Under the far end of a torch arm, a slanting stay rod needs something to hold on to. The arm's end block has an M8 thread in its underside, 13.5 mm deep. The stay ends in an M6 rod end with a ball 9 mm wide and an eye 18 mm across, whose centre must sit 16 mm below the block's face. Its bolt is an M6 × 20 that lies parallel to that face and has to point square to the stay once everything is tight. The stay pulls or pushes with up to about 200 N, mostly sideways to the thread. One per machine, 100 a year, used in the open.

I make a short post with its own M8 stud, from 14 mm hexagon bar. The flats take a spanner and give the rod end a face to clamp against, and the bar's width gives the cross thread 14 mm. The M6 × 20 bolt uses 11 of them after the 9 mm ball.

A thread stops at any angle, so shims go under the post until the cross hole points square to the stay. The hole is therefore 15.5 mm up, which with a usual 0.5 mm of shim makes 16. The eye then clears the block by 7 mm. The post ends 7 mm beyond the hole.

The stud is 11.5 mm long, with a 6.2 mm relief at its root so that the post seats fully. The relief ends 18 mm from the eye's centre, where 200 N gives 3.6 N m and about 154 MPa. The eye also sits 11.5 mm beside the post's axis, so the stay twists the stud with up to 2.3 N m, or 49 MPa in shear. Together that is about 176 MPa. One way round, the twist unscrews the post, so the shims are chosen with the post tightened to 10 N m, and then its stud gets medium threadlocker and the same 10 N m. That pulls the stud with about 6 kN, or 200 MPa in the relief, and about 5 N m of it twists the relief, another 107 MPa in shear. With the stay's load on top the relief sees about 445 MPa, so I use 42CrMo4, quenched and tempered to yield at 650 MPa or more, and zinc plated against weather.

The part in CadQuery (millimetres):

```python
"""Stay post. Shims under it bring its cross hole square to the stay when it is tight.
Drawn upside down: z = 0 is the shoulder that sits on the shims, and z points down, away from the block."""

import math
import cadquery as cq

STAY_POST_H = 22.5
STAY_EYE = 16
STAY_SHIM = 0.5
POST_AF, STUD_D, STUD_L, STUD_RELIEF = 14, 8, 11.5, (6.2, 2.5)  # hexagon across flats; the stud's diameter and length; its relief's diameter and length


def turned(*profile):
    """Revolves a profile of (diameter, z) about z."""
    points = [(d / 2, z) for d, z in profile]
    return cq.Workplane("XZ").polyline(points).close().revolve(360, (0, 0), (0, 1))


def hexagon(af, z0, z1):
    return cq.Workplane("XY", origin=(0, 0, z0)).polygon(6, af / math.cos(math.pi / 6)).extrude(z1 - z0)


def stud_profile(length):
    return [(0, -length), (STUD_RELIEF[0], -length), (STUD_D, 0.9 - length), (STUD_D, -STUD_RELIEF[1]), (STUD_RELIEF[0], -STUD_RELIEF[1]), (STUD_RELIEF[0], 0)]


def coned(length, tip):
    """The head of a post that ends in a cone of 90 degrees."""
    return [(2 * POST_AF, length - POST_AF + tip / 2), (tip, length)]


def hexagon_post(*head, stud=STUD_L):
    """Its stud lies below z = 0; head: the profile above it, down to the axis."""
    post = turned(*stud_profile(stud), (2 * POST_AF, 0), *head)
    return post.intersect(hexagon(POST_AF, -stud, max(z for _, z in head)))


STAY_POST_HOLE = cq.Workplane("XZ", origin=(0, 0, STAY_EYE - STAY_SHIM)).circle(6 / 2).extrude(POST_AF, both=True)

result = hexagon_post(*coned(STAY_POST_H, POST_AF), (0, STAY_POST_H)).cut(STAY_POST_HOLE)
```
